Design the lower front cover for the X housing of a liquid handler. It shields electronics from splashes and shows a small display. Origin: mid-width, on the housing's front plane, at lead screw height; y to the rear, z up.

- Uprights: inner faces at x ±269, each with a land 4 mm proud, from y 2 and down to z -124, front corner radius 16.
- Beam: a ledge at z -34.5, y 14 to 22, with M3 threads at x 0 and ±120, y 18.
- Rear panel: a flange with its underside at z -124.5, ending at y 142; M3 nuts at x 0 and ±240, y 129.
- Display: a 19 x 11 mm filter at x -242.5, z -54; 3 mm light pipes at x -226, z -50.5 and -57. A film covers them.

The carriage passes above at z -30.5, the Z arm 1 mm in front. The cover goes on from the front, after the rear panel. It is wiped with ethanol. Yearly need: 400.

Both places that support this cover are horizontal: the beam's ledge and the panel's flange. So I give it a floor 142 mm deep, a front wall 93 mm high and a return flange 24 mm deep at the top. It then slides on from the front, the return over the ledge and the floor under the panel.

Its M3 screws go in from above and below. None is in the front wall, where the Z arm passes 1 mm away. On the return flange a button head, 1.65 mm high, stays 0.85 mm below the carriage.

Sheet of 5052, 1.52 mm thick, is laser-cut, bent and powder coated. The lower front edge is rolled to 18 mm, which leaves about 0.5 mm round the uprights' lands. The cover is 537 mm long, but the return flange would strike the lands, so it is cut back to 529 mm.

The display window is 0.3 mm larger than its filter on each side, and the lamp holes are 3.3 mm. The film seals both.

The part in OpenSCAD (millimetres):

```openscad
// Lower cover.

$fn = 96;

CLEARANCE = 3.4;  // M3
SHEET = 1.52;
DEPTH = 142;
BOTTOM = -126;
NOSE_R = 18;
INSIDE = 269;
LAND = 4;
HALF_SPAN = INSIDE - LAND;
COVER_HALF = INSIDE - 0.5;
SLOT_BOTTOM = -33;
RETURN = 24;
WEB_T = 8;
SHELF_FRONT = 14;
WINDOW = [-242.5, -54];
WINDOW_SIZE = [19, 11];
LAMPS = [[-226, -50.5], [-226, -57]];
PIPE_D = 3;

BEND_R = 2 * SHEET;
eps = 0.01;

function arc(centre, r, from, to, steps = 24) =
    [for (i = [0 : steps])
        let (a = from + (to - from) * i / steps)
        centre + r * [cos(a), sin(a)]];

// Section of the folded sheet, in y and z
module section() {
    nose = [NOSE_R, BOTTOM + NOSE_R];
    bend = [BEND_R, SLOT_BOTTOM - BEND_R];
    polygon(concat(
        [[DEPTH, BOTTOM]],
        arc(nose, NOSE_R, 270, 180),
        arc(bend, BEND_R, 180, 90),
        [[RETURN, SLOT_BOTTOM], [RETURN, SLOT_BOTTOM - SHEET]],
        arc(bend, BEND_R - SHEET, 90, 180),
        arc(nose, NOSE_R - SHEET, 180, 270),
        [[DEPTH, BOTTOM + SHEET]]
    ));
}

// Clearance hole up through a sheet whose underside is at p
module clear(p) {
    translate(p - [0, 0, eps])
        cylinder(d = CLEARANCE, h = SHEET + 2 * eps);
}

difference() {
    rotate([90, 0, 90])
        linear_extrude(2 * COVER_HALF, center = true)
            section();

    // the return flange clears the uprights' lands
    for (side = [0, 1])
        mirror([side, 0, 0])
            translate([HALF_SPAN - 0.5, -eps, SLOT_BOTTOM - 2 * SHEET - 0.5])
                cube([COVER_HALF - HALF_SPAN + 0.5 + eps, RETURN + 2 * eps, 2 * SHEET + 0.5 + eps]);

    // Display window and lamps
    translate([0, SHEET + eps, 0])
        rotate([90, 0, 0])
            linear_extrude(SHEET + 2 * eps) {
                translate(WINDOW)
                    square([WINDOW_SIZE[0] + 0.6, WINDOW_SIZE[1] + 0.6], center = true);
                for (p = LAMPS)
                    translate(p)
                        circle(PIPE_D / 2 + 0.15);
            }

    // Lower cover screws
    for (x = [-240, 0, 240])
        clear([x, DEPTH - 13, BOTTOM]);

    // Ledge screws
    for (x = [-120, 0, 120])
        clear([x, SHELF_FRONT + WEB_T / 2, SLOT_BOTTOM - SHEET]);
}
```
